The glass pane of a vacuum oven's door floats on four posts, one near each corner. We need 4,800 posts a year.

Measure from the inner face of the door's 1.5 mm steel skin, on which the post stands upright. Nothing of it may show on the outside of the door. A corner plate, 3 mm thick with a 6.6 mm hole, slides along the post. With the door shut, the plate's near face is 28.5 mm from the skin. From there it must be able to move 1.5 mm towards the skin and 3.5 mm away from it, and stop firmly at both ends. A coil spring, 12 mm outside and of 1.2 mm wire, sits round the post between skin and plate and pushes with up to 34 N.

With the door open, the posts carry pane and plates, 4 kg in all. The plate must come off with hand tools when a pane is changed. The place is warm and sometimes damp.

Two stops and a sliding fit make this a stepped, turned pin. Its base is 8 mm across, which leaves 0.8 mm all round inside the spring. At 27 mm it steps down to 6 mm; that shoulder is the inner stop. The 6 mm guide slides in the plate's 6.6 mm hole and ends at 35 mm.

Beyond it is an M4 thread, up to 40.5 mm, for a washer and nut. The washer seats on the guide's end and forms the outer stop. Between the stops are 8 mm, less the plate's 3 mm, so 5 mm of travel whatever the nut's torque.

The foot is stud-welded to the skin, so no screw head shows outside. It has to be done by capacitor discharge: a drawn arc would mark the outside of a 1.5 mm skin and melt some of the post's length away. This weld starts from an ignition tip, which a flat foot would lack. So the foot is a shallow cone, sloping 3° and so 0.2 mm high at the middle, and on it stands a tip 0.75 mm across and 0.8 mm long. Both reach beyond the foot's rim, where the post's heights start, and melt away in the weld; the slope lets the arc spread evenly from the tip to the rim. I use 304 bar, which welds well and does not rust in damp. Each post carries about 10 N at 33.5 mm: 335 / 50 mm³ = 7 MPa at the foot, which leaves plenty for a slammed door.

The part in FreeCAD (millimetres):

```python
"""Pane post. Stud-welded to the door. Its shoulder and the nut's washer end the pane's travel."""

import math

import FreeCAD as App
import Part
from FreeCAD import Vector

PITCH = {4: 0.7, 5: 0.8, 6: 1, 8: 1.25, 10: 1, 12: 1, 14: 1.5, 16: 1.5, 18: 1, 20: 1.5}  # ISO 261: coarse to M8, fine above
DOOR_T = 1.5
DOOR_Y = -63
DOOR_INSIDE = DOOR_Y + DOOR_T
PANE_Y = -28
PAD_T = 2
RETAINER_T = 3
RETAINER_Y = PANE_Y - PAD_T - RETAINER_T
FLOAT_BACK, FLOAT_OUT, POST_D, POST_GUIDE_D = 1.5, 3.5, 8, 6  # the pane's travel on its posts
SPRING_L = RETAINER_Y - DOOR_INSIDE
POST_SHOULDER, POST_SEAT = SPRING_L - FLOAT_BACK, SPRING_L + RETAINER_T + FLOAT_OUT
POST_THREAD = (4, POST_SEAT + 5.5, POST_SEAT)  # threads outside: size, tip, shoulder
FOOT_SLOPE, IGNITION_D, IGNITION_L = 3, 0.75, 0.8  # the foot's cone, in degrees, and the tip on it; both melt away in the weld


def section(points):
    """A closed outline; on XZ it is the (radius, z) profile of a turned piece."""
    corners = [Vector(x, 0, z) for x, z in points]
    return Part.Face(Part.makePolygon(corners + corners[:1]))


def male_thread(d, tip, shoulder):
    """The outer profile of a metric thread, from its chamfered tip to the relief (DIN 76, short) at its shoulder."""
    r, way = d / 2, math.copysign(1, shoulder - tip)
    deep, wide = round(0.8 * PITCH[d], 1), round(2.4 * PITCH[d], 1)
    return [(r - deep, tip), (r, tip + way * deep), (r, shoulder - way * wide), (r - deep, shoulder - way * (wide - deep)), (r - deep, shoulder)]


r, guide = POST_D / 2, POST_GUIDE_D / 2
ignition = IGNITION_D / 2
cone = (r - ignition) * math.tan(math.radians(FOOT_SLOPE))
foot = [(r, 0), (ignition, -cone), (ignition, -cone - IGNITION_L), (0, -cone - IGNITION_L)]  # z = 0 is the skin's inner face
steps = [(guide, POST_SEAT), (guide, POST_SHOULDER), (r, POST_SHOULDER), *foot]
profile = section([(0, POST_THREAD[1]), *male_thread(*POST_THREAD), *steps])
post = profile.revolve(Vector(0, 0, 0), Vector(0, 0, 1), 360)

result = post
Part.show(result)
```
